- Need: the long member between shoulder and elbow of a hand-guided desktop arm, 300 a year.
- Datum: floor of the shoulder socket. The elbow socket's floor is 215 mm away. Both sockets are 16.2 mm square; they are 30 mm deep at the shoulder and 33 mm at the elbow.
- Cross pins: 4.5 mm, 8.5 and 21.5 mm from each floor, all parallel to the joint axes and on the centre line.
- Two lead clips snap into 2.5 mm holes parallel to the pins, 78.5 and 171 mm from the datum and 2 mm off centre toward the back.
- Loads: 10.6 N m at the shoulder's outer pin, bending the tube along the pins' direction; 215 N on each shoulder pin while holding.
- Mass: at most 40 g, because the shoulder drive lifts it.
- Indoors, and handled daily.

The sockets fix the outside, so wall and metal are what is left to choose. The worst section is the shoulder's outer pin hole, because the sideways moment puts its stress into the very walls that the pins pierce. With a 1 mm wall and 4.5 mm holes, 10.6 N m gives about 50 MPa. 6063-T6 yields at about 170 MPa. Each pin presses on 9 mm² of wall, or 24 MPa at 215 N.

The tube weighs 34 g. A 1.5 mm wall would weigh 50 g, and steel at 1 mm about 100 g, so both break the 40 g limit.

Standard square tube is sawn to 215 mm and drilled in one jig that serves both ends. The pin holes are therefore at the same spacing everywhere. Black anodising protects the surface from handling.

CAD program (FreeCAD, mm):

```python
"""Upper tube."""

import FreeCAD as App
import Part
from FreeCAD import Vector

TUBE = 16
TUBE_WALL = 1
TUBE_START = 20
UPPER_TUBE = 215
BOLTS_IN = (8.5, 21.5)  # cross pins, from each end of the tube
SPRING_PIN = {3: (4.5, 0.5), 4: (6, 0.75)}
UPPER_CLIPS = (98.5, 191)
PIP_X = 2
PIP_D = 2.5
Y = Vector(0, 1, 0)


def tube_holes(length, far_size, clips, clip_side):
    """The cross holes of a tube, as (x, z, diameter)."""
    return ([(0, z, SPRING_PIN[3][0]) for z in BOLTS_IN] + [(0, length - z, SPRING_PIN[far_size][0]) for z in BOLTS_IN]
            + [(clip_side * PIP_X, z - TUBE_START, PIP_D) for z in clips])


UPPER_HOLES = tube_holes(UPPER_TUBE, 3, UPPER_CLIPS, -1)
length = UPPER_TUBE
holes = UPPER_HOLES

tube = Part.makeBox(TUBE, TUBE, length, Vector(-TUBE / 2, -TUBE / 2, 0))
tube = tube.makeFillet(TUBE_WALL, [e for e in tube.Edges if e.BoundBox.ZLength > length / 2])

inside = TUBE - 2 * TUBE_WALL
tube = tube.cut(Part.makeBox(inside, inside, length + 2, Vector(-inside / 2, -inside / 2, -1)))

for x, z, d in holes:
    tube = tube.cut(Part.makeCylinder(d / 2, TUBE + 2, Vector(x, -TUBE / 2 - 1, z), Y))

result = tube
Part.show(result)
```
